The fixed part of a drone's outrunner motor: it carries stator and bearings and stands on the pod. z = 0 is the pod's roof.

- Pod: a 25 mm centring bore, 3 mm deep and closed below, with room for the shaft's screw. M3 screws come up at 18 mm radius, at 45, 135, 225 and 315 degrees, and reach z = 4.4. The motor's plug, 8 x 22 mm, must pass at x = -22, long side across. A silicone grommet round its three leads then fills the slot, with its flange pressed between motor and pod.
- Stator: 28 mm bore, 15 mm stack from z = 8. Its solid yoke reaches 21.5 mm radius; beyond that the winding hangs down to z = 5.
- Two bearings, 10 x 22 x 6, from z = -2.5 and z = 17, the upper on a 1 mm wave spring.
- The rotor, 69.4 mm across, begins at z = 4.5. Cooling air enters under it.

Loads: 118 N of lift and 4.2 N m. No water may get into the pod. We need 24,000 a year.

Stator heat, two bearing seats in line and 24,000 a year point to a die casting in aluminium A380, machined only where it matters.

It is a 2.5 mm flange with a tower. The flange is 69.4 mm wide and leaves 2 mm under the rotor for the air. The tower fills the stator's bore, with a shoulder at z = 8, and holds both bearings. Their seats are turned to 22.02 mm, one from each end, with the upper one 7 mm deep for the spring. That is a loose fit: the lower bearing is bonded in, as the stator is on the tower, and the upper one slides on its spring. A 25 mm spigot centres the base in the pod.

Four bosses rise from the flange under the yoke, inside the winding, to z = 7.7. That gives room for 5.2 mm of blind M3 thread, so no water follows the screws. At 4.2 N m each screw takes 4.2 / (4 x 0.018) = 58 N sideways.

A groove under the rim, 1.15 mm deep, squeezes a 1.5 mm O-ring by 23 %. It seals only the rim. Water that comes in with the cooling air is stopped by the grommet in the plug slot and, under the lower bearing, by the pod's closed bore. Groove and plug slot, 9 x 23 mm, are cast.

The model, in CadQuery:

```python
"""Motor base."""

import math
import cadquery as cq

BASE_THREAD = 5.2
TAP_ROOM = 0.8
MOTOR_D = 69.4
STACK = 15
STATOR_BORE = 28
BASE_T = 2.5
BASE_BOSS = 7.7
BASE_PILOT = 2.5
PILOT_D = 25
BASE_SCREW_R = 18
STACK_Z = 8
BASE_RING = 62
BASE_GROOVE = (2.1, 1.15)
PHASE_HOLE, PHASE_SLOT, PHASE_CORNER = (-22, 0), (9, 23), 1.5   # passes an MR60 plug
BEARING_D = 22
BEARING_W = 6
PRELOAD_GAP = 1


def tan(angle):
    return math.tan(math.radians(angle))


def polar(angle, r):
    """The point r along a bearing."""
    return r * math.cos(math.radians(angle)), r * math.sin(math.radians(angle))


def turned(profile):
    """A profile of (r, z) revolved about z."""
    return cq.Workplane("XZ").polyline(profile).close().revolve(360, (0, 0, 0), (0, 1, 0))


BASE_SCREWS = [polar(a, BASE_SCREW_R) for a in range(45, 360, 90)]


def phase_slot(grow, start, end, draft):
    """The slot for the phase plug, grown by so much all round at z = start; it narrows by the draft toward its end."""
    width, height = (size + 2 * grow for size in PHASE_SLOT)
    outline = cq.Sketch().rect(width, height).vertices().fillet(PHASE_CORNER + grow)
    return cq.Workplane("XY", origin=(*PHASE_HOLE, start)).placeSketch(outline).extrude(end - start, taper=draft)


def blind_m3(thread):
    """A blind tapped hole along z, with the drill's point."""
    full = thread + TAP_ROOM
    return turned([(0, 0), (1.5, 0), (1.5, thread), (1.25, thread), (1.25, full),
                   (1.25 - 0.7 * tan(59), full + 0.7), (0, full + 0.7)])


TOWER = STACK_Z + STACK
SEAT_D = BEARING_D + 0.02
UPPER_SEAT = BEARING_W + PRELOAD_GAP
BASE_PROFILE = [(SEAT_D / 2 + 0.4, -BASE_PILOT), (PILOT_D / 2, -BASE_PILOT), (PILOT_D / 2, 0), (MOTOR_D / 2, 0), (MOTOR_D / 2, BASE_T), (16.2, BASE_T), (16, STACK_Z),
                (STATOR_BORE / 2, STACK_Z), (STATOR_BORE / 2, TOWER - 0.5), (STATOR_BORE / 2 - 0.5, TOWER), (SEAT_D / 2 + 0.4, TOWER), (SEAT_D / 2, TOWER - 0.4),
                (SEAT_D / 2, TOWER - UPPER_SEAT), (9.5, TOWER - UPPER_SEAT), (9.5, BEARING_W - BASE_PILOT), (SEAT_D / 2, BEARING_W - BASE_PILOT), (SEAT_D / 2, 0.4 - BASE_PILOT)]


def base_bosses():
    return (
        cq.Workplane("XY", origin=(0, 0, BASE_T))
        .pushPoints(BASE_SCREWS)
        .circle(6.4 / 2)
        .extrude(BASE_BOSS - BASE_T, taper=3)
    )


def base_cores():
    """The slot for the phase plug and the O-ring's groove, which are cast."""
    r, (width, depth) = BASE_RING / 2, BASE_GROOVE
    return [phase_slot(0.1, -1, BASE_T + 1, 2), turned([(r - 0.2, -1), (r + width + 0.2, -1), (r + width, depth), (r, depth)])]


base = turned(BASE_PROFILE).union(base_bosses())
for core in base_cores():
    base = base.cut(core)
for x, y in BASE_SCREWS:
    base = base.cut(blind_m3(BASE_THREAD).translate((x, y, 0)))

result = base
```
